- Purpose: the fixed end stop for a robot's turning base, working in both directions.
- Datum: the vertical turning axis, and the height of the fixing threads.
- It mounts on a vertical face 172 mm from the axis. Four M8 threads lie at ±18.5 and ±32.5 mm across, with two 8 mm dowel holes, 8.5 mm deep, at ±8 mm. All are at height 0.
- An 18 mm steel pin travels round at radius 181, its lower end at height 9.5.
- A polyurethane ring buffer, 40 mm outside, 22 mm bore, 11 mm high, must sit at radius 188 with its underside at height 7.5.
- Room: a cable box reaches up to height −9.5 beneath it; the turning skirt starts at height 20.5.
- Load: 5.7 kN sideways in a slow overrun. After a harder blow the block is replaced.
- Indoors, coolant splash. 1,000 a year.

The buffer needs a post and the wall needs a foot, and a crash must end in solid metal. I mill both from one piece of C45 bar.

The post is 22 mm in diameter and 11 mm high. The pin pushes about 6.5 mm above its root, so 5.7 kN gives 37 N m and 35 MPa of bending. Below the post a rib 23 mm wide keeps the full 28 mm depth. On each side the block is cut back to a 14 mm foot, which makes room for the heads of the M8 screws.

Two round dowels take the side load, which acts 14 mm above them and so also twists the block. Each bears √(2.85² + 4.99²) = 5.7 kN, or 114 MPa in shear. Both must bear, so their holes are bored on the mill to a position of 0.01 mm and then reamed to size, in the last set-up. A reamer alone follows the drilled hole and can't correct its place.

The body is 15 mm high under the post, which leaves 2 mm above the cable box. The post's top stays 2 mm under the skirt and carries a notch that marks zero.

CAD program (CadQuery, mm):

```python
"""Stop block.

The origin is on the post's axis, at its foot: 188 mm from the turning axis and 7.5 mm above the fixing threads.
x points away from the turning axis, z up.
"""

import math
import cadquery as cq

CLEARANCE = {3: 3.4, 4: 4.5, 5: 5.5, 6: 6.6, 8: 9, 10: 11}
NOTCH, NOTCH_DEPTH = 4, 1.5  # at the zero of an axis two notches stand in line
DOWEL = (8, 16)
NECK_FACE = 172
STOP_BLOCK, STOP_FOOT, STOP_SCREWS, STOP_PIN_PITCH = (28, 80, 15), 14, (18.5, 32.5), 16  # depth, width, height
STOP_AT, STOP_RING = (188, 0, 170), (22, 40, 11)  # the foot of the block's post, its height counted from the floor under the robot; the buffer on it: bore, diameter, height

STOP_HOLES = [(way * y, 0) for way in (1, -1) for y in STOP_SCREWS]


def drill_point(d):
    return d / 2 / math.tan(math.radians(59))


STOP_BACK, STOP_MIDDLE = NECK_FACE - STOP_AT[0], -STOP_BLOCK[2] / 2
STOP_SEAT_AT, STOP_SEAT_WIDTH = 26.5, 30

block = (
    cq.Workplane("XY", origin=(STOP_BACK, 0, -STOP_BLOCK[2]))
    .box(*STOP_BLOCK, centered=(False, True, False))
    .edges("|Z and <X")
    .fillet(2)
)

# post, with a 30 degree lead-in
r, height, lead = STOP_RING[0] / 2, STOP_RING[2], 1
post = (
    cq.Workplane("XZ")
    .polyline([(0, 0), (r, 0), (r, height - lead), (r - lead * math.tan(math.radians(30)), height), (0, height)])
    .close()
    .revolve(360, (0, 0, 0), (0, 1, 0))
)
block = block.union(post)

# zero notch
notch = (
    cq.Workplane("XY", origin=(0, 0, height - NOTCH_DEPTH))
    .box(STOP_RING[0] + NOTCH, NOTCH, NOTCH_DEPTH, centered=(True, True, False))
)
block = block.cut(notch)

# screw seats
seats = (
    cq.Workplane("XY", origin=(STOP_BACK + STOP_FOOT, 0, -STOP_BLOCK[2]))
    .pushPoints([(0, way * STOP_SEAT_AT) for way in (1, -1)])
    .box(STOP_BLOCK[0] - STOP_FOOT, STOP_SEAT_WIDTH, STOP_BLOCK[2], centered=(False, True, False))
)
block = block.cut(seats)

# screws
screws = (
    cq.Workplane("YZ", origin=(STOP_BACK, 0, STOP_MIDDLE))
    .pushPoints(STOP_HOLES)
    .circle(CLEARANCE[8] / 2)
    .extrude(STOP_FOOT)
)
block = block.cut(screws)

# dowels
depth = DOWEL[1] / 2 + 1
for way in (1, -1):
    dowel = (
        cq.Workplane("XY", origin=(STOP_BACK, way * STOP_PIN_PITCH / 2, STOP_MIDDLE))
        .polyline([(0, 0), (0, DOWEL[0] / 2), (depth, DOWEL[0] / 2), (depth + drill_point(DOWEL[0]), 0)])
        .close()
        .revolve(360, (0, 0, 0), (1, 0, 0))
    )
    block = block.cut(dowel)

result = block
```
